Disposable tip for a 1000 µL hand pipette, used once, sold 96 to a box: 48 million a year.
- The pipette's cone is 6.8 mm across at its end and widens by 0.07 mm per mm. It should seal at 25 N; an end tip in a row of twelve may see nearly 50 N.
- Holds 1000 µL with air left below the cone, and shows 100, 250, 500 and 1000 µL.
- Hangs loose in a 7.9 mm hole, countersunk 0.5 mm deep to 8.7 mm, at 9 mm pitch. It must also hang in a plain 7.9 mm hole.
- From the top of that countersink, the box floor is 62.5 mm down and the lid 18.8 mm up; keep 2 mm from both.
- Touches samples; sterilised at 121 °C.

Samples and steam call for medical PP, and 48 million a year for injection moulding with thin walls: 0.35 to 0.6 mm in the cone.

The space allows 76 mm: 60 below the deck's face and 16 above. That leaves 2.5 mm to the floor and 2.8 mm to the lid.

The bore copies the cone's taper from 7.4 mm at the top. Two beads 0.01 mm high touch first, 8.3 mm in, and are low enough to strip off the core. The 1000 µL level is at 58 mm, about 9 mm below the seated cone.

The collar ends in a shoulder that is flat to 8.2 mm, for plain holes, then bevelled to 8.5 mm to match the countersink. Between its eight flutes, 2.1 mm² bears: 50 / 2.1 = 24 MPa at worst. The collar is 8.6 mm wide, 0.4 from its neighbour.

Graduations are outward steps of 0.05 mm, each wider towards the collar, so the cavity draws off cleanly.

The part in FreeCAD (millimetres):

```python
"""Tip, about its point, collar up. The top of the countersink is at z = 60."""

import FreeCAD as App
import Part
from FreeCAD import Vector
from math import pi, radians, tan

FINE_DRAFT = 0.6
HOLE_D = 7.9  # tip hole 1000
SINK_D, LEAD_IN = 8.7, 0.5  # the countersink leads a tip in and centres it
TIP_L, PROUD = 76, 16
MOUTH_D, SEAL_TAPER, SEAL_L = 7.4, 0.07, 13  # tip 1000: takes tip cone 1000
MOUTH_BEVEL = 0.2  # leads the pipette's cone in
COLLAR_D, COLLAR_H = 8.6, 9
RING_R, RING_IN, RING_DOWN = 0.25, 0.01, (1.7, 3.4)
FINS, FIN_D, FLUTE_W, FLUTE_D = 8, 8.5, 1.4, 8.2  # they carry the collar down to its shoulder
LAND_D = 8.2  # the square shoulder rests on tip hole 1000, and its bevelled rim in the countersink
BORE = [(0.8, 0), (3.8, 18), (6, 44), (MOUTH_D - SEAL_TAPER * SEAL_L, TIP_L - SEAL_L), (MOUTH_D, TIP_L)]  # (d, z)
CONE = [(1.5, 0), (4.7, 18), (6.7, 44), (7.4, TIP_L - COLLAR_H)]  # (d, z), without the steps
MARKS, MARK_STEP, MARK_RISE = (100, 250, 500, 1000), 0.05, 0.1  # graduations in µL, as steps in the line of draw


def level(volume):
    """How high so many µL stand in the tip."""
    for (d0, z0), (d1, z1) in zip(BORE, BORE[1:]):
        taper = (d1 - d0) / (z1 - z0)
        full = pi * (d1**3 - d0**3) / (12 * taper)
        if volume <= full:
            return z0 + ((d0**3 + 12 * taper * volume / pi) ** (1 / 3) - d0) / taper
        volume -= full


def radius(profile, z):
    return next(d0 + (d1 - d0) * (z - z0) / (z1 - z0) for (d0, z0), (d1, z1) in zip(profile, profile[1:]) if z <= z1) / 2


def section(points):
    """Face in the XZ plane through (r, z) points."""
    return Part.Face(Part.makePolygon([Vector(r, 0, z) for r, z in points + points[:1]]))


def turn(face):
    return face.revolve(Vector(0, 0, 0), Vector(0, 0, 1), 360)


neck, levels = TIP_L - COLLAR_H, [level(mark) for mark in MARKS]
heights = sorted([z for d, z in CONE] + levels + [z + MARK_RISE for z in levels])
foot = [(d / 2, TIP_L - PROUD - LEAD_IN * (SINK_D - d) / (SINK_D - HOLE_D)) for d in (LAND_D, FIN_D)]

# collar, fluted under its neck to leave the fins
collar = turn(section([(0, foot[0][1]), *foot, (COLLAR_D / 2, TIP_L), (0, TIP_L)]))
ends = []
for z, grow in ((neck, 0), (neck - COLLAR_H, COLLAR_H * tan(radians(FINE_DRAFT)))):
    near, far, side = FLUTE_D / 2 - grow, FLUTE_D / 2 + FLUTE_W + grow, FLUTE_W / 2 + grow
    corners = [(near, -side), (far, -side), (far, side), (near, side), (near, -side)]
    ends.append(Part.makePolygon([Vector(x, y, z) for x, y in corners]))
flute = Part.makeLoft(ends, True, True)
flutes = [flute.rotated(Vector(0, 0, 0), Vector(0, 0, 1), (i + 0.5) * 360 / FINS) for i in range(FINS)]
tip = collar.cut(flutes)

# graduated cone
cone = turn(section([(0, 0), *[(radius(CONE, z) + MARK_STEP * sum(z > at for at in levels), z) for z in heights], (0, neck)]))
tip = tip.fuse(cone)

# bore, with its sealing beads and lead-in
mouth = [(radius(BORE, TIP_L - LEAD_IN), TIP_L - LEAD_IN), (MOUTH_D / 2 + MOUTH_BEVEL, TIP_L)]
bore = section([(0, 0), *[(d / 2, z) for d, z in BORE[:-1]], *mouth, (0, TIP_L)])
for down in RING_DOWN:
    centre = Vector(radius(BORE, TIP_L - down) - RING_IN + RING_R, 0, TIP_L - down)
    ring = Part.Face(Part.Wire(Part.makeCircle(RING_R, centre, Vector(0, -1, 0))))
    bore = bore.cut(ring).Faces[0]
tip = tip.cut(turn(bore))

result = tip
Part.show(result)
```
